A carriage slides along a rail on a bed 36 mm wide and 9 mm thick, in the hip of a worn leg frame. This part closes one end of the bed after the carriage has been run on, and it ends the stroke. Heights are from the rail's seat, which is the bed's top. The bed's end face has two M4 threads, 11 mm to each side of the middle and 4.5 mm down. The carriage's flat end arrives from 13 mm up to 35.5 mm up, and may push with 200 N. A centring spring also bears here, on an axis 24 mm up; an 8 mm hardened dowel, 20 mm long, must stand out 14 mm toward the carriage to guide it. Make four a year; the part has to come off for service.

A plain plate screwed across the bed's end does all three jobs: closing, stopping and guiding.

It is milled from 6061-T6, 36 mm wide to sit flush with the bed, and reaches from the bed's underside to 31 mm above the rail's seat. That gives the carriage an 18 mm high band to meet.

Thickness is 6 mm, because a 20 mm dowel that stands out 14 mm leaves 6 mm to hold. Its seat is 7.97 mm, a press fit, with a lead-in on the outer face from which the dowel goes in.

The worst push is 200 N at the top edge, 35.5 mm above the screws. Across the two 4.5 mm holes that gives about 44 MPa. The plate then pries about its lower edge, and each M4 screw sees roughly 0.9 kN, which it carries easily. Corners are rounded 2 mm and the plate is anodised.

The part in CadQuery (millimetres):

```python
"""End stop. Closes the bed's rear end, once the blocks are on their rail."""

import cadquery as cq

CLEAR = {3: 3.4, 4: 4.5, 5: 5.5, 6: 6.6}  # ISO 273 medium
LEAD_IN = 0.4
RAIL_12 = dict(length=142, wide=12, high=8, pitch=25, sink=4.5, top=13, gap=3, block=(34.7, 27), steel=21.7, holes=(15, 20), deep=3.5)  # MGN12C
STROKE = 30  # each way; the full twist about the wearer's hip takes 29
SECOND_L = 83
SECOND_END = SECOND_L / 2 + STROKE
SECOND_SPRING_Z = 11
GUIDE_SEAT_D = 7.97
BED_T = 9
BED_WALL_T = 6
BED_WALL_H = 31
END_STOP_SCREW_Y = 11
HIP_GAP = 36
SECOND_GUIDE_Z = RAIL_12["top"] + SECOND_SPRING_Z


def guide_seat(body, plane, point):
    """For a spring's guide, which is pressed in from outside."""
    return (
        body.copyWorkplane(cq.Workplane(plane))
        .pushPoints([point])
        .cskHole(GUIDE_SEAT_D, GUIDE_SEAT_D + 2 * LEAD_IN, 90)
    )


def end_stop_screws():
    return [(way * END_STOP_SCREW_Y, -BED_T / 2) for way in (-1, 1)]


back = -SECOND_END - BED_WALL_T
outside = cq.Plane(origin=(back, 0, 0), xDir=(0, -1, 0), normal=(-1, 0, 0))

stop = (
    cq.Workplane("YZ", origin=(back, 0, (BED_WALL_H - BED_T) / 2))
    .rect(HIP_GAP, BED_WALL_H + BED_T)
    .extrude(BED_WALL_T)
    .edges("|X")
    .fillet(2)
    .copyWorkplane(cq.Workplane(outside))
    .pushPoints(end_stop_screws())
    .hole(CLEAR[4])
)
stop = guide_seat(stop, outside, (0, SECOND_GUIDE_Z))

result = stop
```
